An imaging rig's lamps and focus motor are run from a small desk console. This is its upper shell; a flat metal tray closes it from below.

Datum: the middle of the front edge at desk level, y to the back.

- Tray: 155.4 x 90.4 mm, top face 4.5 mm up, with M3 screws from below at x ±74, y = 6 and 89. It is opened for service, so the threads must last.
- Four dials at 40 mm pitch, on a board behind the top face. Their M7 bushes are 5 mm long and take a 2 mm nut. A 5 mm pilot lamp belongs near them.
- At the back: three 12 mm round connectors with 15 mm flanges, a 6 mm and an 8 mm threaded socket, and a snap-in switch for a 19.2 x 13 mm opening.
- On the left: a USB plug, 11 x 8 mm, at y = 57, 18.5 mm up.
- Bench space: 180 x 110 mm, 70 mm high.
- The hand rests on it. 40 a year.

A shell with a sloping top and seven openings for the switch and connectors, besides those for the dials and lamp, would need several bends and joints in sheet, and 40 a year won't pay for a mould. Powder-printed PA12 makes it in one piece, openings included.

It is 160 x 95 mm, just round the tray. The top slopes by 12°, from 32 mm in front to 52 mm behind, so the dials face the user and the back wall is high enough for the connectors, centred 37 mm up.

Walls are 2 mm. With a 2 mm nut, that uses 4 of the dial bush's 5 mm. The top edges are rounded by 2 mm for the resting hand, and the wall keeps its thickness there.

Printed threads would wear at service, so four 9 mm square bosses take melted-in M3 inserts. They merge with the walls in the corners and stand on the tray. The USB opening is 13 x 10 mm, 1 mm larger all round than its plug.

The part in CadQuery (millimetres):

```python
"""Console hood."""

import cadquery as cq

CONSOLE_W, CONSOLE_D, CONSOLE_FRONT_H, CONSOLE_SLOPE, CONSOLE_R, CONSOLE_EDGE_R = 160, 95, 32, 12, 4, 2
CONSOLE_WALL = 2
CONSOLE_FOOT_T = 3
TRAY_T = 1.5
BOSS_D = 9
BOSS_H = 10
INSERT_D = 4
INSERT_L = 5
BOSS_SPOTS = [(x, y) for x in (-74, 74) for y in (6, 89)]
DIAL_PITCH = 40
DIAL_Y = 50
DIAL_XS = [k * DIAL_PITCH for k in (-1.5, -0.5, 0.5, 1.5)]
PILOT_Y = 76
PILOT_HOLE = 5.2
POT_HOLE = 7.3
CONTROLLER_AT = (-22, 57)
USB_W = 13
USB_H = 10
USB_Z = 18.5
PORT_Z, LAMP_PORTS, RAIL_PORT, SHUTTER_PORT, SUPPLY_PORT, ROCKER_PORT = 37, (28, 46), 64, 8, -14, -48
GX_HOLE = 12.2
JACK_HOLE = 6.2
SUPPLY_HOLE = 8.2
ROCKER_W = 19.2
ROCKER_H = 13

PANEL = cq.Plane.XY(origin=(0, 0, CONSOLE_FRONT_H)).rotated((CONSOLE_SLOPE, 0, 0))
TRAY_TOP = CONSOLE_FOOT_T + TRAY_T

w = CONSOLE_WALL


def above_panel(offset=0):
    """Everything above the sloping panel, or above a plane `offset` from it."""
    return cq.Workplane(PANEL).workplane(offset=offset).rect(4 * CONSOLE_W, 4 * CONSOLE_W).extrude(2 * CONSOLE_W)


room = (
    cq.Workplane("XY", origin=(0, CONSOLE_D / 2, 0))
    .rect(CONSOLE_W - 2 * w, CONSOLE_D - 2 * w)
    .extrude(CONSOLE_D)
    .edges("|Z")
    .fillet(CONSOLE_R - w)
    .cut(above_panel(-w))
)
hood = (
    cq.Workplane("XY", origin=(0, CONSOLE_D / 2, CONSOLE_FOOT_T))
    .rect(CONSOLE_W, CONSOLE_D)
    .extrude(CONSOLE_D)
    .edges("|Z")
    .fillet(CONSOLE_R)
    .cut(above_panel())
    .faces(">Z")
    .edges()
    .fillet(CONSOLE_EDGE_R)
    .cut(room)
)

bosses = cq.Workplane("XY", origin=(0, 0, TRAY_TOP)).pushPoints(BOSS_SPOTS)
hood = hood.union(bosses.rect(BOSS_D, BOSS_D).extrude(BOSS_H))
hood = hood.cut(bosses.circle(INSERT_D / 2).extrude(INSERT_L + 2))

panel = cq.Workplane(PANEL)
hood = hood.cut(panel.pushPoints([(x, DIAL_Y) for x in DIAL_XS]).circle(POT_HOLE / 2).extrude(-w))
hood = hood.cut(panel.center(0, PILOT_Y).circle(PILOT_HOLE / 2).extrude(-w))

for x, d in ((LAMP_PORTS[0], GX_HOLE), (LAMP_PORTS[1], GX_HOLE), (RAIL_PORT, GX_HOLE), (SHUTTER_PORT, JACK_HOLE), (SUPPLY_PORT, SUPPLY_HOLE)):
    hood = hood.cut(cq.Workplane("XZ", origin=(x, CONSOLE_D, PORT_Z)).circle(d / 2).extrude(w))
hood = hood.cut(cq.Workplane("XZ", origin=(ROCKER_PORT, CONSOLE_D, PORT_Z)).rect(ROCKER_W, ROCKER_H).extrude(w))
hood = hood.cut(cq.Workplane("YZ", origin=(-CONSOLE_W / 2, CONTROLLER_AT[1], USB_Z)).rect(USB_W, USB_H).extrude(w))

result = hood
```
